A robot's cast-iron base is held to the floor by four bolts, and two of them, 735 mm apart on a diagonal, must also place it exactly. This part sits round each of those two and guides the bolt's ground 25 mm shank. Its seat is a blind bore in the base's underside, 45.00 mm across and 15.5 mm deep, from which a 30 mm hole goes on upwards. It has to stay in the base when the robot is lifted away, and it must not stand on the floor plate. If the robot's swing overruns onto its end stop, that puts up to 22 kN m about the vertical axis, which is 30 kN sideways on each bolt. The floor is hosed down. We need 2,000 a year.

The sleeve must grip the base and guide the bolt, so its outside and bore have to be concentric. I turn it from C45 tube and blacken it. On a floor that is hosed down, blackening keeps rust off only under oil or grease, so the bore and the shank must be greased when the bolt goes in.

The outside is 45.08 mm, a press fit of 0.08 mm in the 45.00 mm seat, which keeps it in place without a screw. It is pushed up against the ledge round the 30 mm hole. At 15 mm long it then ends 0.5 mm inside the underside, clear of the floor plate.

The bore is turned to 25.07 mm, for the bolt's 25 mm shank. The press fit squeezes the sleeve and closes the bore by about 0.04 mm, which leaves about 25.03 mm once it is in the base. A bore turned to 25 mm would close to 24.96 mm and not take the bolt. Chamfers of 0.8 mm at all four edges start the sleeve into its seat and the bolt into the sleeve. They leave 13.4 mm of full bore, so 30 kN presses with 30,000 / (25 × 13.4) = 90 MPa, well below this steel's yield point.

The part in FreeCAD (millimetres):

```python
"""Guide sleeve."""

import FreeCAD as App
import Part
from FreeCAD import Vector

LEAD_IN = 0.8
TIGHT = 0.04
SLEEVE_D = 45
SLEEVE_BORE = 25.07  # the press fit closes it to about 25.03, for the bolt's 25 shank
SLEEVE_H = 15


def steps(start, *lands, ends=LEAD_IN):
    """A turned contour (r, z) from lands (diameter, up to z); ends breaks both ends, negative in a bore."""
    points, z = [], start
    for d, to in lands:
        points += [(d / 2, z), (d / 2, to)]
        z = to
    (r0, z0), (r1, z1), cut = points[0], points[-1], abs(ends)
    return [(r0 - ends, z0), (r0, z0 + cut), *points[1:-1], (r1, z1 - cut), (r1 - ends, z1)] if ends else points


def turned(outside, inside=None):
    """A body of revolution between an outer and an inner contour, both rising in z."""
    inside = inside or [(0, outside[0][1]), (0, outside[-1][1])]
    points = [Vector(r, 0, z) for r, z in [*outside, *inside[::-1]]]
    profile = Part.Face(Part.makePolygon(points + points[:1]))
    return profile.revolve(Vector(0, 0, 0), Vector(0, 0, 1), 360)


GUIDE_SLEEVE = steps(0, (SLEEVE_D + 2 * TIGHT, SLEEVE_H)), steps(0, (SLEEVE_BORE, SLEEVE_H), ends=-LEAD_IN)

result = turned(*GUIDE_SLEEVE)
Part.show(result)
```
